Four hatches on a survey drone are each held shut by a pair of disc magnets, 8 mm across and 3 mm thick. One is glued to the hatch. Design the holder for the other, which stays in the body.

Datum: the magnets' common axis, and the level of the hatch magnet's underside.

- The lower magnet's top must lie within 0.1 mm of that level, facing up.
- The only surface to fix to is the flat underside of a plastic cup, at the same level. It spans 4.4 to 11.8 mm behind the axis and is 17.6 mm wide.
- The magnets pull with up to 15 N when the hatch is opened.
- 240 a year, used outdoors.

The holder has to reach sideways, since its support begins 4.4 mm behind the magnet's axis. So it is a ring round the magnet with a tail, 9 mm wide, that runs back 12 mm and is glued up against the cup.

Ring and tail share one flat top. The magnet's pocket is 3 mm deep, so the magnet ends flush with that top and sets its own height. The pocket is 8.2 mm across, which leaves 0.1 mm all round for glue, inside a wall of about 1.4 mm. A floor 1 mm thick closes it below.

The pull acts about 8 mm from the middle of the bond: 15 N x 8 mm over 9 x 7.4² / 6 is 1.5 MPa, which suits glue on ASA. It prints with the pocket up and needs no support.

CAD program (FreeCAD, mm):

```python
"""Catch. Bonded under the plastic cup; it holds a magnet just below the one on the hatch.

The origin is on the magnets' axis, where the upper magnet is glued to the hatch; the datum, that magnet's underside, lies about 3 mm lower. y runs forward, z up.
"""

import FreeCAD as App
import Part
from FreeCAD import Vector

BOND = 0.1  # glue line
MAGNET_D = 8
MAGNET_H = 3
CATCH_W, CATCH_BACK = 9, 12

top = -MAGNET_H - BOND
bottom = top - MAGNET_H - 1

cup = Part.makeCylinder(MAGNET_D / 2 + 1.5, top - bottom, Vector(0, 0, bottom))
cup.rotate(Vector(0, 0, 0), Vector(0, 0, 1), -90)  # seam to the back, inside the tongue

points = [(-5, 0), (-CATCH_W / 2, -7), (-CATCH_W / 2, -CATCH_BACK), (CATCH_W / 2, -CATCH_BACK), (CATCH_W / 2, -7), (5, 0)]
outline = Part.makePolygon([Vector(x, y, bottom) for x, y in points + points[:1]])
tongue = Part.Face(outline).extrude(Vector(0, 0, top - bottom))

catch = cup.fuse(tongue).removeSplitter()
catch = catch.cut(Part.makeCylinder(MAGNET_D / 2 + BOND, MAGNET_H, Vector(0, 0, top - MAGNET_H)))

result = catch
Part.show(result)
```
